Join a hydraulic motor to the drive tube of an underwater cutter. Measured down from the motor's mounting face, its 16 mm shaft ends at 33 mm and carries a 5 × 5 × 16 mm key between 13 and 29 mm. The drive tube is 15.8 mm outside and 12 mm inside; it starts at 35 mm, and has a 5 mm cross hole at 49 mm. The motor's spigot reaches down to 5 mm. From there to 8 mm the part turns inside a 31.6 mm hole, and on to 67 mm inside a 36 mm bore; sea water floods both. The torque is 11 N·m at 1,500 rpm, and 15 N·m in a jam. The motor must lift off without disturbing the tube. Ten a year.

One rigid sleeve does it: keyed to the motor, so that the shaft slides out, and pinned to the tube, so that it stays there.

It is turned from 316 bar, 28 mm outside and 54 mm long, from 7 to 61 mm below the motor's face. That leaves 2 mm to the spigot, 1.8 mm all round in the narrow hole and 4 mm in the bore. A 16 mm reamed bore takes shaft and tube for 26 mm each.

The keyway is broached right through, as a broach must run out, and reaches 10.3 mm from the axis. The wall over its corners is still 3.4 mm. At 15 N·m the key's flank carries 15 / 0.008 = 1.9 kN on about 22 mm², or 85 MPa.

The 5 mm cross hole lies 12 mm from the lower end and at right angles to the keyway, so that the two cuts don't meet. Each side of the pin carries 950 N.

CAD program (build123d, mm):

```python
"""Coupling. Z points up, and the motor's mounting face lies at Z = 447."""

from collections import namedtuple
from build123d import *

Y = Vector(0, 1, 0)
Z = Vector(0, 0, 1)
Bore = namedtuple("Bore", "at along d depth tap tap_depth ream", defaults=(0, 0, 0))


def crosswise(centre, along, across, d, ream=False):
    """A hole right through something that is so much across."""
    return Bore(Vector(centre) - along * (across / 2), along, d - 0.2 * ream, across, ream=d * ream)


QUILL_D = 16
COUPLING_D = 28
COUPLING_Z = (386, 440)
COUPLING_PIN = 398
KEY = (5, 16)


def rod(at, along, d, length, mode=Mode.ADD):
    add(Solid.make_cylinder(d / 2, length, Plane(Vector(at), z_dir=along)), mode=mode)


def hole(at, along, d, depth):
    rod(at, along, d, depth, Mode.SUBTRACT)


def drill(bores):
    for b in bores:
        hole(b.at, b.along, b.ream or b.d, b.depth)
        if b.tap:
            hole(b.at, b.along, b.tap, b.tap_depth)


def slab(x, y, z, mode=Mode.ADD):
    """A box between two values on each axis."""
    add(Solid.make_box(*(abs(b - a) for a, b in (x, y, z)), Plane((min(x), min(y), min(z)))), mode=mode)


def about(size, middle=0):
    return middle - size / 2, middle + size / 2


def outline(points, radii=None, plane=Plane.XY):
    """A polygon with a radius, or none, at each corner."""
    with BuildSketch() as sketch:
        Polygon(*points, align=None)
        for point, radius in zip(points, radii or ()):
            if radius:
                fillet(sketch.vertices().sort_by_distance((*point, 0))[0], radius)
    return plane * sketch.sketch.face() if sketch.sketch.face().normal_at().Z > 0 else plane * -sketch.sketch.face()


def turned(outer, inner=None):
    """The half section of a turned piece, from its outer and inner steps (diameter, z), both with z rising."""
    inner = inner or ((0, outer[0][1]), (0, outer[-1][1]))
    return outline([(d / 2, z) for d, z in (*outer, *inner[::-1])], plane=Plane.XZ)


def lathe_piece(outer, inner=None, bores=()):
    with BuildPart() as piece:
        revolve(turned(outer, inner), Axis.Z)
        drill(bores)
    return piece.part


def plain(d, z0, z1, lead=0.5):
    """One diameter, with a lead-in at both ends: negative in a bore."""
    return (d - 2 * lead, z0), (d, z0 + abs(lead)), (d, z1 - abs(lead)), (d - 2 * lead, z1)


COUPLING = (plain(COUPLING_D, *COUPLING_Z), plain(QUILL_D, *COUPLING_Z, lead=-0.5), [crosswise(Z * COUPLING_PIN, Y, COUPLING_D, 5)])
KEYWAY_TO = QUILL_D / 2 + 2.3  # DIN 6885

with BuildPart() as piece:
    add(lathe_piece(*COUPLING))
    slab((0, KEYWAY_TO), about(KEY[0]), COUPLING_Z, Mode.SUBTRACT)

result = piece.part
```
